A floor robot charges by parking on two sprung pins. Each pin needs a metal landing on the robot's underside.

- Supply: 19 V, 0.6 A. Damp floors and daily docking; contact must stay good.
- Datum: middle of the landing, on the outer face of a 2 mm plastic wall.
- The pin may land anywhere within 18 x 14 mm, the long side along x.
- The wall has two through slots centred at x ±10.9, each 1.3 mm along x and 4.4 mm along y.
- A plastic bead 0.3 mm high surrounds the area, 23.8 x 18.8 mm inside. The landing must stand above it.
- A wire is soldered on inside the wall.
- 400,000 pads a year.

At 400,000 a year, a progressive die can make the landing, fixing and solder point as one strip-metal piece. I choose 0.4 mm brass C260, which bends and solders well, with nickel plating against tarnish.

The flat plate is 19.9 x 15.5 mm, larger than the pin's landing area, and has rounded corners. At 0.4 mm thick it stands 0.1 mm above the bead, so the pin meets metal first.

Two 4 mm wide tabs pass through the slots. Their inner bend radius is 0.4 mm, equal to the thickness, which soft brass takes without cracking. Inside, each tab is folded flat and covers 2.6 mm of plastic. This clamps the wall between plate and tabs without screws or glue. The wire is soldered to the end of one tab while that tab still stands 3 mm out of the wall, and the tab is then folded with a tool that has a groove for the wire. On a folded tab, the heat of soldering would soften the plastic beneath and loosen the clamp.

The part in CadQuery (millimetres):

```python
"""Charging pad. z = 0 is the face that the pin meets, 0.4 mm outside the wall's outer face; +z points into the robot."""

import math
import cadquery as cq

WALL = 2
CONTACT_L = 20.5
CONTACT_W = 15.5
CONTACT_T = 0.4
CONTACT_TAB = 4
CONTACT_BEND, CONTACT_FOLD = 0.4, 2.6


def contact_section(folded):
    """A charging pad along its tabs, which are folded over inside the chassis or still stand."""
    t, inner, half, over = CONTACT_T, CONTACT_BEND, CONTACT_L / 2, CONTACT_FOLD
    top = t + WALL
    section = (
        cq.Workplane("XZ")
        .moveTo(0, 0)
        .lineTo(half, 0)
        .tangentArcPoint((half + inner + t, inner + t), relative=False)
    )
    if folded:
        section = (
            section.lineTo(half + inner + t, top - inner)
            .tangentArcPoint((half, top + t), relative=False)
            .lineTo(half - over, top + t)
            .lineTo(half - over, top)
            .lineTo(half, top)
            .tangentArcPoint((half + inner, top - inner), relative=False)
        )
    else:
        end = top - inner + math.pi / 2 * (inner + t / 2) + over
        section = section.lineTo(half + inner + t, end).lineTo(half + inner, end)
    return (
        section.lineTo(half + inner, t + inner)
        .tangentArcPoint((half, t), relative=False)
        .lineTo(0, t)
        .close()
    )


folded = True

tab = contact_section(folded).extrude(CONTACT_TAB / 2, both=True)

result = (
    cq.Workplane("XY")
    .box(CONTACT_L - 0.6, CONTACT_W, CONTACT_T, centered=(True, True, False))
    .edges("|Z")
    .fillet(1)
    .union(tab)
    .union(tab.mirror("YZ"))
)
```
